Each of two lifting actuators in a floor robot needs an anchor for its fixed end. Measure from the flat steel face on which the anchor sits.
- The actuator's eye turns on an 8 mm shoulder screw, 30 mm long under the head, with a nut at the far side.
- The screw's axis is 18 mm from the face.
- The eye's ball is 21.6 mm wide; its body reaches 10 mm past the axis toward the face and is 20 mm across.
- The actuator's gear case, 42 mm wide along the screw, begins 14 mm past the axis on the side away from the face.
- The steel has two M5 threads, 38 mm apart, in line across the screw's axis.
- The actuator pushes or pulls with 750 N and swings a few degrees.
- Damp air, some splashes. 600 a year.

A U-shaped channel already has the form: a floor to screw down and two cheeks for the pin. So the part is a 56 mm length sawn from 30 × 30 × 4 mm aluminium channel, with no bending or welding.

The outside width of 30 mm matches the screw's shoulder. The 22 mm inside leaves the ball 0.2 mm on each side, which keeps the actuator central. With the pin 18 mm up, the eye clears the 4 mm floor by 4 mm. The cheeks end 12 mm past the pin, 2 mm short of the gear case; at their corners, 28 mm out, that gap allows 4 degrees of swing each way.

Each cheek takes half of 750 N on 8 × 4 mm, 12 MPa, so the thin wall is enough. Both cheeks are drilled in line in one pass, so that the pin doesn't bind. The two 5.5 mm holes lie beyond the ends of the eye, and the M5 heads clear it. The part is tumbled and anodised.

The part in FreeCAD (millimetres):

```python
"""Clevis."""

import FreeCAD as App
import Part
from FreeCAD import Vector

X = Vector(1, 0, 0)
Z = Vector(0, 0, 1)
SIDES = (1, -1)

CLEAR = {3: 3.4, 4: 4.5, 5: 5.5, 6: 6.6, 8: 9, 12: 13.5}


def bore(part, places, d, depth=30):
    return part.cut([Part.makeCylinder(d / 2, depth, place, -Z) for place in places])


CLEVIS = dict(wide=30, high=30, wall=4, long=56, pin=18, holes=38)


def clevis_screws(size):
    return [Vector(0, side * size["holes"] / 2, size["wall"]) for side in SIDES]


def channel(size):
    w, h, t = size["wide"] / 2, size["high"], size["wall"]
    return [(-w, 0), (w, 0), (w, h), (w - t, h), (w - t, t), (t - w, t), (t - w, h), (-w, h)]


def clevis(size, opening):
    points = [Vector(x, -size["long"] / 2, z) for x, z in channel(size)]
    profile = Part.Face(Part.makePolygon(points + points[:1]))
    part = profile.extrude(Vector(0, size["long"], 0))
    part = part.cut(opening)
    return bore(part, clevis_screws(size), CLEAR[5])


def make_clevis():
    wide = CLEVIS["wide"]
    opening = Part.makeCylinder(4, 2 * wide, Vector(-wide, 0, CLEVIS["pin"]), X)
    return clevis(CLEVIS, opening)


result = make_clevis()
Part.show(result)
```
